A forklift's mast carriage rolls in two steel channels, and the open end of each has to be shut after the carriage has gone in and opened again for service. From the back of the channel's web and its mid-height, the channel is 158 mm high and 52 mm deep, with four M10 threads in its end at 13 and 40 mm, 70.5 mm above and below the middle; a rubber buffer with an M8 stud sits at 34.5 mm on the middle and is squeezed 1.5 mm by a roller at full stroke, where the cylinder itself stops. Two guards for a scanner, each 80 mm wide and flush with the channel's open side, are welded to the outer face at 46 to 54 mm below and 49 to 57 mm above the middle; make 200 a year.

It must come off, so it is a plain screwed plate, laser-cut from 12 mm S355. The cylinder ends the stroke, so the plate normally feels only the buffer.

The plate is 164 mm high, which covers the 158 mm channel with 3 mm over at each end. It is 80 mm wide, to back the scanner guards over their full width. As they are flush with the channel's open side, the plate reaches 28 mm past the back of the web.

Four 11 mm holes take M10 screws into the channel's end. The buffer's hole is tapped M8 right through, and the 12 mm thickness gives its stud a full thread. Corners have a radius of 4 mm.

The part in FreeCAD (millimetres):

```python
"""Reach stop. It shuts the channel's end once the carriage is in. It is drawn lying down: x is the height from the channel's middle, and y the depth from the back of its web."""

import FreeCAD as App
import Part
from FreeCAD import Vector

SIDES = (-1, 1)  # either side of the channel's mid-height
CLEAR = {3: 3.4, 4: 4.5, 5: 5.5, 6: 6.6, 8: 9, 10: 11, 12: 13.5, 16: 17.5}  # ISO 273 clearance holes
RAIL_W = 52
CHANNEL_D, CHANNEL_T = 158, 17  # rolled channel of the outriggers, 124 inside
END_STOP_T = 12
TIP_D = 80


def holes(points, diameter):
    """Round holes through the plate."""
    return [Part.makeCylinder(diameter / 2, END_STOP_T + 2, Vector(x, y, -1)) for x, y in points]


END_STOP_SCREWS = [(y, s * (CHANNEL_D - CHANNEL_T) / 2) for y in (13, 40) for s in SIDES]  # from the back of the channel and from its middle

width = CHANNEL_D + 6
plate = Part.makeBox(width, TIP_D, END_STOP_T, Vector(-width / 2, RAIL_W - TIP_D, 0))
corners = [e for e in plate.Edges if abs(e.BoundBox.ZLength - END_STOP_T) < 0.01]
plate = plate.makeFillet(4, corners)
plate = plate.cut(holes([(x, y) for y, x in END_STOP_SCREWS], CLEAR[10]))
plate = plate.cut(holes([(0, (CHANNEL_T + RAIL_W) / 2)], 8))

result = plate
Part.show(result)
```
